Job: close the open end of a generator canopy's roof where it meets a lifting beam, so that rain running along the beam cannot get in.

Datum: middle of the roof's end, at eaves height.
- Roof: 1.9 mm steel, 950 mm wide and 100 mm high outside. Its sides are 40 mm upright, then slope in by 60 mm at 45°. Inside bend radius is 2.5 mm.
- Beam: its upright side lies in the plane of the roof's end and runs 408 mm to either side of the datum. It is flat from 9 mm below the eaves downward; above that its edge is rounded. Sealant will be poured into the gutter along that edge.
- Beyond 409 mm from the middle, door posts and jambs reach almost to the eaves.
- Roof rails inside end 3 mm short of the roof's end.
- The roof must lift off when the sealant is cut.
- Rain, sun and handling loads only.
- 800 a year.

A joint in this plate would be a leak, so it is one unbroken sheet: 1.9 mm DC01, laser-cut flat, without a fold. It is welded into the roof and powder-coated with it.

Its outline follows the inside of the roof: 946.2 mm wide and 98.1 mm high above the eaves, with 2.5 mm radii at the upper corners to sit in the bends. At 1.9 mm thick it fits in the 3 mm left by the rails.

The lower edge backs the sealant, which does the sealing. Between 409 mm on either side, a skirt hangs 20 mm below the eaves. The beam's flat side begins 9 mm down, so the skirt laps it by 11 mm and forms the back of the gutter. The lap alone does not keep rain out: it opens downward into the canopy, and water that passed the sealant would run down it. So the sealant must fill the gutter without a break, and be poured anew whenever the roof has been off. Outside 409 mm the edge stays at the eaves, clear of posts and jambs. The skirt's lower corners are rounded to 3 mm. Since the skirt only lies against the beam, the roof can still be lifted straight up.

The part in CadQuery (millimetres):

```python
"""Inner gable."""

import math
import cadquery as cq

SHEET = 1.9
BEND_R = 2.5
WIDTH = 950
HEIGHT = 1250
SIDE = WIDTH / 2
EAVES = 1150
SILL_W = 70
BAY = SIDE - SILL_W
GABLE_SKIRT = 20
ROOF_H = HEIGHT - EAVES
ROOF_CHAMFER = 60

inset = SHEET * math.tan(math.radians(22.5))
half = [
    (BAY + 4, -GABLE_SKIRT),
    (BAY + 4, 0),
    (SIDE - SHEET, 0),
    (SIDE - SHEET, ROOF_H - ROOF_CHAMFER - inset),
    (SIDE - ROOF_CHAMFER - inset, ROOF_H - SHEET),
]

# The plate that closes a roof's end
result = (
    cq.Workplane("YZ")
    .polyline(half + [(-y, z) for y, z in reversed(half)])
    .close()
    .extrude(SHEET)
    .edges("|X")
    .edges("<Z")
    .fillet(3)
    .edges("|X")
    .filter(lambda e: e.Center().z > SHEET)
    .fillet(BEND_R)
)
```
